- Four of these hang a safety plate under a pallet wrapper's film carriage. When the plate meets a foot it must rise easily and press a switch.
- Carriage floor: 10 mm aluminium with 11 mm holes; the pin slides in one.
- Safety plate: 3 mm aluminium with 5.5 mm holes, held from below by an M5 x 12 button screw. At rest its top is 10 mm under the floor, and it must be able to rise until it touches.
- Load: a quarter of a plate of about 1 kg; 30 N of push anywhere on the plate, so often off centre.
- Indoors, dusty, never greased.
- 1,200 a year.

The plate is often pushed at one corner, so the pins must tilt a little without jamming. A 10 mm shank in the 11 mm hole leaves 0.5 mm all round, and needs no grease.

The shank is 20 mm long: 10 mm for the floor and 10 mm for the plate's travel. Above it a head of 16 x 3 mm rests on the floor. It overlaps the hole by 2.5 mm on each side, so it cannot pull through even when the pin leans over.

The lower end is tapped M5, 12 mm deep. The screw goes 9 mm in through the 3 mm plate and draws it flat against the pin's end, so pin and plate move as one.

The load is next to nothing, so mild steel is enough. Each pin is turned complete from bar and zinc plated, which stays thinner and smoother than paint on a sliding shank.

The model, in CadQuery:

```python
"""Hanger pin."""

import cadquery as cq

CARRIAGE_T = 10
TRIP_TRAVEL = 10
HANGER_D = 10
HEAD_D = 16
HEAD_T = 3
LEAD = 0.5  # lead-in on each outside corner
TAP_D = 5
PITCH = 0.8  # ISO coarse thread

long = TRIP_TRAVEL + CARRIAGE_T

# the tapped hole in the lower end
core = (TAP_D - PITCH) / 2
thread = 2.4 * TAP_D
drilled = thread + 3 * PITCH
tapped_end = (
    cq.Workplane("XZ")
    .polyline([
        (0, 0),
        (TAP_D / 2, 0),
        (TAP_D / 2, thread),
        (core, thread),
        (core, drilled),
        (0, drilled + 0.6 * core),
    ])
    .close()
    .revolve(360, (0, 0), (0, 1))
)

pin = cq.Workplane("XY").circle(HANGER_D / 2).extrude(long).faces("<Z").edges().chamfer(LEAD)
head = (
    cq.Workplane("XY", origin=(0, 0, long))
    .circle(HEAD_D / 2)
    .extrude(HEAD_T)
    .edges("%CIRCLE")
    .chamfer(LEAD)
)

result = pin.union(head).cut(tapped_end)
```
